- Keeps drops from a cooling coil out of an air outlet just below its rear edge; live equipment stands behind that outlet.
- Datum: the coil's centre line and the outlet's top edge, on the face of a vertical steel plate. Sizes in mm.
- Outlet: 91 wide, 81 high, centred 4 to the right.
- Coil: underside 4.2 below the datum; fins 54 to each side, from 1.5 to 132 in front of the plate.
- Two M4 screws come through the plate at 64 each side, 29.5 up. They clamp the coil's rear flanges, which span 55 to 70 each side and start 5 below the datum.
- Water may fall into a pan that spans 77 left to 68 right.
- A foam seal, 3 thick, lies on the plate beside the outlet, from 55 each side outward and from 6 below the datum down.
- Air at 120 m³/h turns under the coil into the outlet.
- Always wet. 3,000 a year.

Drops from the rear fins would fall through the air just as it turns into the outlet. A gutter under those fins catches them and lets them go to either side of the opening.

It is 1 mm galvanised DX51D, laser-cut, folded and tumbled to take off the burrs. The trough slopes 12° down and away from the plate, so water runs off the wall, and ends in a 5 mm upturned lip about 37 mm from the plate. It is 137 mm long, from 73 left to 64 right. Its open ends pass the outlet on both sides and still lie over the pan.

The root sits 6 mm below the outlet's top edge and an upright flange covers that edge. The strip is bedded in sealant on the plate, so that no water creeps behind the flange and out at the outlet: water running down the plate lands in the trough too.

Two ears, 15 mm wide, rise behind the coil's flanges. The coil's own screws clamp them through 5.5 mm holes, so the strip needs no fasteners. The price is slower air through the fins above it.

The part in CadQuery (millimetres):

```python
"""Drip strip. The brief's datum lies at x = 63, y = -1.2, z = 139; x runs right, z up, and the coil is toward -y."""

from math import radians, tan
import cadquery as cq

SHEET, HEAVY, FLANGE = 1, 1.2, 15
FLOAT_HOLE = 5.5
SIDES = (-1, 1)
BACK_Y = -HEAVY
COLD_X = 63
COIL_SCREWS = [(COLD_X + s * 64, 168.5) for s in SIDES]
THIN_FOAM = 3
BEAD = 4
DUCT_LEFT = 1
DECK_Z = 180
BOX_LEFT = -21
BOX_RIGHT = 138
HOOD_LEFT = DUCT_LEFT - SHEET - 0.4
HOOD_RIGHT = 124
DRAIN = cq.Vector((BOX_LEFT + BOX_RIGHT) / 2, -25)
GUTTER_REACH = 32
GUTTER_LIP = 5
FAN_SEAT = cq.Vector((HOOD_LEFT + HOOD_RIGHT) / 2, -68, DECK_Z + 2 * SHEET)
EVAPORATOR, EVAPORATOR_AT = (6, 110), cq.Vector(COLD_X, FAN_SEAT.y, 153)  # tubes a row, finned length
GUTTER_Z = EVAPORATOR_AT.z - 20


def span(u0, u1, v0, v1):
    return [(u0, v0), (u1, v0), (u1, v1), (u0, v1)]


def bent(corners, start, end, t=SHEET):
    """A strip folded once to the left, its metal to the left of the corners."""
    a, b, c = corners
    u, v = (b - a).normalized(), (c - b).normalized()
    setback = 2 * t * tan(u.getAngle(v) / 2)
    before, after = b - u * setback, b + v * setback
    left_u, left_v = cq.Vector(-u.y, u.x) * t, cq.Vector(-v.y, v.x) * t
    a_in, before_in = a + left_u, before + left_u
    c_in, after_in = c + left_v, after + left_v
    return (
        cq.Workplane("YZ", origin=(start, 0, 0))
        .moveTo(a.x, a.y)
        .lineTo(before.x, before.y)
        .tangentArcPoint(after, relative=False)
        .lineTo(c.x, c.y)
        .lineTo(c_in.x, c_in.y)
        .lineTo(after_in.x, after_in.y)
        .tangentArcPoint(before_in, relative=False)
        .lineTo(a_in.x, a_in.y)
        .close()
        .extrude(end - start)
    )


LINER_W = BOX_RIGHT - BOX_LEFT - 2 * (SHEET + THIN_FOAM)

root, fall = cq.Vector(BACK_Y, GUTTER_Z), cq.Vector(-1, -tan(radians(12)))
low, half = root + fall * GUTTER_REACH, EVAPORATOR[1] / 2 - 1

hanger = bent([root + fall * 10, root, root + cq.Vector(0, FLANGE)], COLD_X - half, COLD_X + half)
gutter = bent(
    [low + cq.Vector(-GUTTER_LIP, GUTTER_LIP), low, root + fall * THIN_FOAM],
    DRAIN.x - LINER_W / 2 + 7,
    DRAIN.x + LINER_W / 2 - 7,
)

# the coil's screws clamp its two ears to the back plate
back = cq.Workplane("XZ", origin=(0, BACK_Y, 0))
window = (
    back.polyline(span(COLD_X - half, COLD_X + half, GUTTER_Z + FLANGE, DECK_Z))
    .close()
    .extrude(SHEET)
)
ears = (
    cq.Workplane("XZ", origin=(0, BACK_Y, 0))
    .polyline(span(COLD_X - half - FLANGE, COLD_X + half + FLANGE, GUTTER_Z + 4 * SHEET, DECK_Z - BEAD))
    .close()
    .extrude(SHEET)
    .cut(window)
)
screw_holes = (
    cq.Workplane("XZ", origin=(0, BACK_Y, 0))
    .pushPoints(COIL_SCREWS)
    .circle(FLOAT_HOLE / 2)
    .extrude(SHEET)
)
ears = ears.cut(screw_holes)

result = hanger.union(gutter).union(ears)
```
